This part joins a disposable laryngoscope blade to its handle: it hooks on a pin, swings up and locks.

Datum: the pin's axis, mid-fork. The pin is 4.5 mm across, and its slot is 4.7 mm by standard. The fork is 13 mm wide, with its floor 7.4 mm below the pin. The blade brings a steel tab, 1.5 mm thick, its outer face 5.1 mm to the near side; on that side the blade's underside is 4.9 mm up. A 5 mm light rod stands upright 7.6 mm behind the pin and comes in from the rear. Under it is an LED in a sprung nose, 8 mm across, that rises 2.5 mm out of the floor; the locked sole must press it flush, which lights the lamp. A 4.2 mm detent sleeve is pressed across, 12.9 mm behind and 0.1 mm up. Stay below 7 mm up and within 21.5 mm behind.

In use the pin pulls with 321 N and the rear presses the floor with 256 N. Hooking on takes 10 to 45 N by hand, and the locked blade mustn't unhook. 200,000 a year, used wet, once.

Glass-filled nylon, PA6-GF30, is moulded straight over the steel tab, which then carries much of the hook's load and needs no fasteners.

The body is 12.7 mm wide, 0.3 mm less than the fork, and its sole stands on the floor. The slot falls at 35° from a crest to a seat 1.3 mm lower. To unhook, the blade would have to sink into the floor, so it comes off only when folded. The far upper jaw is a long finger, rooted 17 mm behind the pin and 3 mm thick there. A bump on it overlaps the seated pin by 0.3 mm and so presses it home.

The near wall stops 4 mm above the pin, 0.9 mm under the blade, so that its mould half can draw out. A trough 5.2 mm wide, open to the rear, takes the light rod. The cross hole is 4.12 mm, which grips the 4.2 mm sleeve.

The part in FreeCAD (millimetres):

```python
"""Heel. Moulded over the welded blade's anchor tab.
The origin is mid-fork at the pin's height, but 7.6 mm behind the pin's axis; x runs to the rear, y to the far side, z up."""

from math import asin, atan2, cos, degrees, radians, sin, sqrt, tan

import FreeCAD as App
import Part
from FreeCAD import Vector

DRAFT = 0.6  # degrees, on moulded walls
EDGE_R = 0.4
GLUE_PLAY = 0.2  # on a glued diameter
HEAD_D = 28.4
FLOOR_H = 2.4
PIN_X = -7.6
PIN_H = 9.8
DETENT_X = 5.3
HEEL_W = 12.7
SLEEVE_D = 4.5
SLOT_W = 4.7
REAR_X = 12.6
WEB_Y = -5.1
TAB_T, TAB_TOP, TAB_INSET = 1.5, 13.4, 1  # anchor tab
NOSE_L, NOSE_R, JAW_R = 4.8, 6.5, 0.5
HEEL_TOP, WALL_TOP, JAW_X = 6.3, 4, -7.2  # the near wall is low, so that its mould half draws out under the gutter
SOLE_LIFT, SLOT_SLANT, SLOT_RISE, CREST_TURN_R = 0.2, 35, 1.3, 3.5
TROUGH_Z, HEEL_CORE, HEEL_CORE_D = 1.5, (-4.9, -4.4), 2
DECK, FINGER_ROOT, FINGER_T, FINGER_TAPER, FINGER_R = 1.2, 9.4, 3, 0.8, 1  # latch finger
BUMP_AT, BUMP_R, BUMP_PRESS, BUMP_LEAD, BUMP_BACK = 0.3, 1.2, 0.3, 35, 50  # its bump, and the slopes before and behind it
CREASE_R = 0.001  # all but sharp, behind the bump; the draft widens it
BALL_LIFT = 0.1
CARTRIDGE_D, CARTRIDGE_GRIP = 4.2, 0.08  # detent sleeve
ROD_D = 5
SLOPE = tan(radians(DRAFT))
SOLE = FLOOR_H - PIN_H
BALL_AT = (DETENT_X, BALL_LIFT)
TAB_HOLES = [((-1.1, 2), 2), (BALL_AT, CARTRIDGE_D + 2 * TAB_INSET)]  # the heel flows through them
SLOT_FLOOR, SLOT_ROOF = 90 - SLOT_SLANT, 270 - SLOT_SLANT  # where the slot's slanted sides face, in degrees
ACROSS = Vector(0, 1, 0)


def arc(centre, r, start, end):
    """Three points of an arc, from the directions that its ends face, in degrees. In a hollow, r is negative."""
    if r == 0:
        return [centre]
    return [
        (centre[0] + r * cos(radians(a)), centre[1] + r * sin(radians(a)))
        for a in (start, (start + end) / 2, end)
    ]


def corner(x, z, r, start, end, draft=0.0):
    """Rounds the corner of two sides that face start and end, then draws it in by the draft. It stays sharp if r is 0."""
    r = r or draft
    middle = radians((start + end) / 2)
    reach = r / cos(radians((end - start) / 2))
    return arc((x - reach * cos(middle), z - reach * sin(middle)), r - draft, start, end)


def closed_wire(arcs, y):
    """Joins arcs and sharp corners by straight lines."""
    arcs = [[Vector(x, y, z) for x, z in points] for points in arcs]
    edges = []
    last = arcs[-1][-1]
    for points in arcs:
        if last.distanceToPoint(points[0]) > 1e-6:
            edges.append(Part.LineSegment(last, points[0]).toShape())
        if len(points) == 3:
            edges.append(Part.Arc(*points).toShape())
        last = points[-1]
    return Part.Wire(edges)


def slot_line():
    """The pin's way out of the hook: up from its seat to a crest, then level, so that the gutter clears the cheek.
    Returns the seat and the centre of the turn at the crest."""
    # Its mouth leaves a gap in the nose, just under the gutter
    slant = radians(SLOT_SLANT)
    seat = (PIN_X, (SLOT_W - SLEEVE_D) / 2)  # the seated pin lies on the lower jaw
    crest_x, crest_y = seat[0] - SLOT_RISE / tan(slant), seat[1] + SLOT_RISE
    turn = CREST_TURN_R * tan(slant / 2)
    return seat, (crest_x - turn, crest_y - CREST_TURN_R)


SEAT, CREST_TURN = slot_line()


def hook_outline(upper, y, inset=0.0, draft=0.0, roof=SLOT_ROOF):
    """From the side. Locked, the sole stands on the head's floor, so the crest can't dip under the pin: only the folded blade comes off.
    The upper part runs from the rear to the pin's seat."""
    front, rear, sole = PIN_X - NOSE_L + inset, REAR_X - inset, SOLE + inset
    tilt = atan2(SOLE_LIFT, rear - front)
    nose_r, slot_r = NOSE_R - inset, SLOT_W / 2 + inset
    nose = (front + nose_r, sole + SOLE_LIFT - nose_r * tan(tilt) + nose_r / cos(tilt))
    jaw_z = CREST_TURN[1] + CREST_TURN_R - slot_r - JAW_R
    jaw_x = nose[0] - sqrt((nose_r - JAW_R) ** 2 - (jaw_z - nose[1]) ** 2)
    lip = degrees(atan2(jaw_z - nose[1], jaw_x - nose[0])) % 360
    arcs = [corner(rear, sole, inset, -90 - degrees(tilt), 0, draft)]
    arcs += upper
    arcs += [
        arc(SEAT, -slot_r - draft, roof, SLOT_FLOOR),
        arc(CREST_TURN, CREST_TURN_R - slot_r - draft, SLOT_FLOOR, 90),
        arc((jaw_x, jaw_z), JAW_R - draft, 90, lip),
        arc(nose, nose_r - draft, lip, 270 - degrees(tilt)),
    ]
    return closed_wire(arcs, y)


def wall_outline(y):
    """The heel's near side, round the anchor tab."""
    draft = abs(y) * SLOPE
    slant = radians(SLOT_SLANT)
    under = SEAT[1] + (SLOT_W / 2 - (JAW_X - SEAT[0]) * sin(slant)) / cos(slant)
    upper = [
        corner(REAR_X, WALL_TOP, 0, 0, 90, draft),
        corner(JAW_X, WALL_TOP, JAW_R, 90, 180, draft),
        corner(JAW_X, under, JAW_R, 180, SLOT_ROOF, draft),
    ]
    return hook_outline(upper, y, draft=draft)


def latch_outline(y):
    """The heel's far side, whose upper jaw is a long finger. It is drawn as moulded: its bump presses the seated pin into the hook."""
    draft = abs(y) * SLOPE
    front, under = PIN_X - NOSE_L, HEEL_TOP - FINGER_T
    lead, back = radians(180 - BUMP_LEAD), radians(BUMP_BACK)
    reach = BUMP_R / sin((lead - back) / 2)
    tip_x = PIN_X - BUMP_AT - reach * cos((lead + back) / 2)
    tip_y = SLEEVE_D / 2 + BUMP_R - BUMP_PRESS - reach * sin((lead + back) / 2)
    behind = under + FINGER_TAPER
    behind_x = tip_x + (behind - tip_y) / tan(back)
    lead_side, back_side = 270 - BUMP_LEAD, 270 + BUMP_BACK
    under_side = 270 - degrees(atan2(FINGER_TAPER, FINGER_ROOT - behind_x))
    upper = [
        corner(REAR_X, HEEL_TOP, 0, 0, 90, draft),
        corner(front, HEEL_TOP, JAW_R, 90, 180, draft),
        corner(front, tip_y + (front - tip_x) * tan(lead), JAW_R, 180, lead_side, draft),
        corner(tip_x, tip_y, BUMP_R, lead_side, back_side, draft),
        corner(behind_x, behind, -CREASE_R, back_side, under_side, draft),
        corner(FINGER_ROOT, under, -FINGER_R, under_side, 180, draft),
        corner(FINGER_ROOT, DECK, -FINGER_R, 180, 90, draft),
    ]
    deck_end = 180 + degrees(asin((DECK - draft - SEAT[1]) / (SLOT_W / 2 + draft)))
    return hook_outline(upper, y, draft=draft, roof=deck_end)


def tab_outline():
    front, rear = PIN_X - NOSE_L + TAB_INSET, REAR_X - TAB_INSET
    roof_r = CREST_TURN_R + SLOT_W / 2 + TAB_INSET
    upper = [
        corner(rear, TAB_TOP, TAB_INSET, 0, 90),
        corner(front, TAB_TOP, JAW_R, 90, 180),
        corner(front, CREST_TURN[1] + roof_r, JAW_R, 180, 270),
        arc(CREST_TURN, -roof_r, 270, SLOT_ROOF),
    ]
    return hook_outline(upper, WEB_Y, inset=TAB_INSET)


def make_anchor_tab():
    """Welded on the web's back; its lower half is the steel core of the hook."""
    tab = Part.Face(tab_outline()).extrude(ACROSS * TAB_T)
    for (x, z), d in TAB_HOLES:
        tab = tab.cut(Part.makeCylinder(d / 2, 3 * TAB_T, Vector(x, WEB_Y - TAB_T, z), ACROSS))
    return tab


def trough_half(z):
    """Half the trough's width at a height."""
    return (ROD_D + GLUE_PLAY) / 2 + (z - SOLE) * SLOPE


def trough_section(z):
    half, end = trough_half(z), 2 * REAR_X
    bend = Part.Arc(Vector(0, half, z), Vector(-half, 0, z), Vector(0, -half, z)).toShape()
    sides = Part.makePolygon(
        [Vector(0, -half, z), Vector(end, -half, z), Vector(end, half, z), Vector(0, half, z)]
    )
    return Part.Wire([bend] + sides.Edges)


def trough():
    """The guide's seat over the LED. It is open to the rear, from where the guide comes in, and parts the finger from the near jaw."""
    seat = Part.makeLoft([trough_section(SOLE - 1), trough_section(TROUGH_Z)], True, True)
    low, high = trough_half(TROUGH_Z), trough_half(TAB_TOP)
    profile = Part.makePolygon(
        [
            Vector(-HEAD_D, -low, TROUGH_Z),
            Vector(-HEAD_D, low, TROUGH_Z),
            Vector(-HEAD_D, high, TAB_TOP),
            Vector(-HEAD_D, -high, TAB_TOP),
            Vector(-HEAD_D, -low, TROUGH_Z),
        ]
    )
    gap = Part.Face(profile).extrude(Vector(2 * HEAD_D, 0, 0))
    return seat.fuse(gap).removeSplitter()


near = Part.makeLoft([wall_outline(0), wall_outline(-HEEL_W / 2)], True, True)
far = Part.makeLoft([latch_outline(0), latch_outline(HEEL_W / 2)], True, True)
heel = near.fuse(far).removeSplitter()
for side in (min, max):
    cheek = side(heel.Faces, key=lambda face: face.CenterOfMass.y)
    heel = heel.makeFillet(EDGE_R, cheek.Edges)

cartridge = Part.makeCylinder(
    (CARTRIDGE_D - CARTRIDGE_GRIP) / 2, 2 * HEEL_W, Vector(BALL_AT[0], -HEEL_W, BALL_AT[1]), ACROSS
)
core = Part.makeCone(
    HEEL_CORE_D / 2,
    HEEL_CORE_D / 2 + HEEL_W * SLOPE,
    HEEL_W,
    Vector(HEEL_CORE[0], WEB_Y + TAB_T, HEEL_CORE[1]),
    ACROSS,
)
heel = heel.cut(cartridge).cut(core).cut(trough()).cut(make_anchor_tab())

result = heel.removeSplitter()
Part.show(result)
```
